In our watch cabinet the works go in from behind on an upright panel. That panel needs something at each side to stop against and be held by. Design that piece, 4,000 a year, two to a cabinet.

It stands against the side wall and is glued to it, between a floor and a top 292 mm apart. Measured from the shell's front edge, the panel's cloth face comes to rest 57.5 mm back. The door closes 0.6 mm in front of the shell. The piece shows, so 0.5 mm cloth will cover its inner face and wrap round its front edge. The nearest winding head starts 31.5 mm from the wall.

The panel is 9 mm thick, with 0.5 mm of cloth. Its countersunk 2.5 x 25 mm wood screws come through 7.5 mm from the wall, 75 mm above and below mid-height. Pushing a watch home puts 100 N on the panel, rearward, and six screws share it, two of them here.

Cloth hides this piece, so plain MDF will do, sawn to a lath and drilled.

It is 291.4 mm high, which leaves 0.6 mm to slip it into the finished shell. It is 56 mm deep: with its back edge at 57.5 mm, its front edge lies 1.5 mm inside the shell, and the wrapped cloth still stays 1 mm clear of the front.

The thickness comes from the screws. At 15 mm they enter the middle of the back edge, with 6.6 mm of board on each side of the pilot. It also leaves 16 mm between its cloth and the winding heads.

A 25 mm screw spends 9.5 mm in panel and cloth and 15.5 mm here, so the 1.8 mm pilots are 16 mm deep. If one liner had to hold the whole 100 N, each screw would take 50 N.

The part in CadQuery (millimetres):

```python
"""Side liner, lying on its wall face (z = 0).

Its height runs along x from the middle, and its back edge faces +Y; the shell's front edge is at y = -29.5.
"""

import cadquery as cq

HEIGHT = 322
BOARD_T = 15
INNER_H = HEIGHT - 2 * BOARD_T
GLUE_PLAY = 0.3
PILOT_D = 1.8
PILOT_DEPTH = 16
LINER_T, LINER_W = 15, 56
LINER_H = INNER_H - 2 * GLUE_PLAY
LINER_SCREWS = (-75, 75)  # along each liner's back edge

liner = (
    cq.Workplane("XY")
    .box(LINER_H, LINER_W, LINER_T, centered=(True, True, False))
    .faces(">Y")
    .workplane(centerOption="CenterOfBoundBox")
    .pushPoints([(x, 0) for x in LINER_SCREWS])
    .hole(PILOT_D, PILOT_DEPTH)
)

result = liner
```
